A toy robot's forearm turns on this shaft. It is fixed in the upper arm, and the forearm's motor climbs round it. Distances run along the axis from the shaft's outer end, inside the forearm.

- Drive pinion: 10 teeth, module 0.8, shifted +0.4, 5.8 mm wide, 14.8 mm from the axis. Up to 0.21 N m on the shaft.
- Forearm bearings: 14.2 mm bores at 5.8 to 7.2 mm and 22.3 to 24.1 mm, greased.
- Stops in the forearm: webs from 12 mm radius outward, 1.7 to 3.9 mm from the end. They must end the swing 3° past each end of its 100°.
- Upper arm: end wall from 24.5 mm, then a seat with flat cheeks 10.8 mm apart, closed by a bulkhead at 34.8 to 36.2 mm. The shaft is laid in from the side. Free room to 42 mm.
- Pull along the axis: 90 N.
- 100,000 a year.

Gear, bearing, stop and anchor sit on one axis, so one moulding does all four. Acetal runs well on the forearm's ABS and makes sound small teeth.

The centre distance asks for 27 teeth of module 0.8. They are shifted by −0.4 to match the pinion and are 5.5 mm wide. Beside them a lug 4 mm wide reaches out to 17 mm radius, well past the teeth, and meets the webs over 5 mm.

The 14 mm tube narrows by half a degree toward its inner end, so it leaves the tool. Two notches bring it to 10.6 mm across flats, from 24.25 to 36.4 mm. It drops into the seat from the side and cannot turn. Behind the bulkhead the tube is round again for 2.8 mm. That head takes the pull on about 14 mm²: 90/14 = 6.4 MPa.

A bore leaves a wall of about 3 mm, and 1.7 mm at the flats, so the thick tube cools without sinking. Two slides form the notches.

The model, in CadQuery:

```python
"""Elbow spindle. Keyed into the upper arm: the forearm turns on it, its gearbox walks round the gear, and its two stops meet the lug."""

import math
import cadquery as cq

DRAFT = 1.0
RIB_DRAFT = 0.6
RUN = 0.2
BACKLASH = 0.2  # of the module
ELBOW_POSE = 30
OUTPUT_MODULE = 0.8
SHIFT = 0.4
OUTPUT_TEETH = 10
ELBOW_TEETH = 27
SENSOR_START = 126  # with the arm down, the sensors of shoulder and elbow stand so far from the middle of their 333 degrees of track
ELBOW_TUBE, ELBOW_FLATS, ELBOW_KEY, ELBOW_GEAR_AT, ELBOW_GEAR_WIDE = 14, 10.6, -10, 20, 5.5
ELBOW_LUG = (17, 2)
KEY_RIB = 1.4
ELBOW_NECK = ((1.4, 18.3), (8, 20.2), (17, 21), (27, 20.4), (38, 18.3))


def at_angle(radius, angle):
    return radius * math.cos(math.radians(angle)), radius * math.sin(math.radians(angle))


def peg(d, z0, z1, draft):
    """A round hole of diameter d at z0; with draft it widens toward z1."""
    high = abs(z1 - z0)
    wide = d / 2 + high * math.tan(math.radians(draft))
    return cq.Workplane(obj=cq.Solid.makeCone(d / 2, wide, high, cq.Vector(0, 0, z0), cq.Vector(0, 0, z1 - z0)))


def gear(teeth, module, shift=0, turn=0):
    """The outline of involute teeth of 20 degrees, the first at the angle turn."""
    pitch, pressure = teeth * module / 2, math.radians(20)
    base, tip, root = pitch * math.cos(pressure), pitch + module * (1 + shift - 0.15 * (shift > 0)), pitch - module * (1.25 - shift)
    involute = lambda a: math.tan(a) - a
    thick = module * (math.pi / 2 + 2 * shift * math.tan(pressure) - BACKLASH / 2)
    half = lambda r: math.degrees(thick / (2 * pitch) + involute(pressure) - involute(math.acos(min(base / r, 1))))
    middle_radius = base + 0.4 * (tip - base)
    profile = cq.Workplane("XY")
    for k in range(teeth):
        middle = turn + 360 * k / teeth
        start = at_angle(root, middle - half(base))
        profile = profile.lineTo(*start) if k else profile.moveTo(*start)
        profile = (
            profile.lineTo(*at_angle(base, middle - half(base)))
            .threePointArc(at_angle(middle_radius, middle - half(middle_radius)), at_angle(tip, middle - half(tip)))
            .lineTo(*at_angle(tip, middle + half(tip)))
            .threePointArc(at_angle(middle_radius, middle + half(middle_radius)), at_angle(base, middle + half(base)))
            .lineTo(*at_angle(root, middle + half(base)))
        )
    return profile.close()


def meshed(turn, teeth, toward, mate_teeth):
    """The turn of a gear that lies at the angle toward from one that stands at turn."""
    return toward + 180 + 180 / mate_teeth - (turn - toward) * teeth / mate_teeth


def spindle(d, start, end, wall=2.6):
    """A tube along Z that narrows a little toward its end, and its bore."""
    lean = (end - start) * math.tan(math.radians(0.5))
    tube = (
        cq.Workplane("XZ")
        .polyline([(0, start), (d / 2, start), (d / 2 - lean, end - 0.5), (d / 2 - lean - 0.5, end), (0, end)])
        .close()
        .revolve(360, (0, 0), (0, 1))
    )
    return tube, peg(d - 2 * wall - 2 * lean, end, start - 8, 0.5)


def elbow_notches():
    face = ELBOW_GEAR_AT + ELBOW_GEAR_WIDE
    z0, z1 = face - ELBOW_NECK[0][0] + 0.15, face - ELBOW_KEY + KEY_RIB / 2 + RUN
    middle = (ELBOW_FLATS / 2 + ELBOW_TUBE) / 2
    return (
        cq.Workplane("XY", origin=(0, 0, z0))
        .pushPoints([(middle, 0), (-middle, 0)])
        .rect(ELBOW_TUBE - ELBOW_FLATS / 2, 2 * ELBOW_TUBE)
        .extrude(z1 - z0)
    )


tube, bore = spindle(ELBOW_TUBE, ELBOW_GEAR_WIDE, ELBOW_GEAR_AT + ELBOW_GEAR_WIDE - ELBOW_KEY + 3.7, 3.2)
turn = meshed(ELBOW_POSE - SENSOR_START + 270, OUTPUT_TEETH, ELBOW_POSE, ELBOW_TEETH)

reach, half = ELBOW_LUG
lug_high = ELBOW_GEAR_WIDE - 0.4
lug_lean = lug_high * math.tan(math.radians(RIB_DRAFT))
lug = (
    cq.Workplane("XY", origin=(0, (8 + reach) / 2, 0))
    .rect(2 * half, reach - 8)
    .workplane(offset=lug_high)
    .rect(2 * (half - lug_lean), reach - 8 - 2 * lug_lean)
    .loft(ruled=True)
)

result = (
    gear(ELBOW_TEETH, OUTPUT_MODULE, -SHIFT, turn)
    .extrude(ELBOW_GEAR_WIDE)
    .union(tube)
    .union(lug)
    .cut(bore)
    .cut(peg(ELBOW_TUBE - 0.6, ELBOW_GEAR_WIDE - 2.6, 0, DRAFT))
    .cut(elbow_notches())
)
```
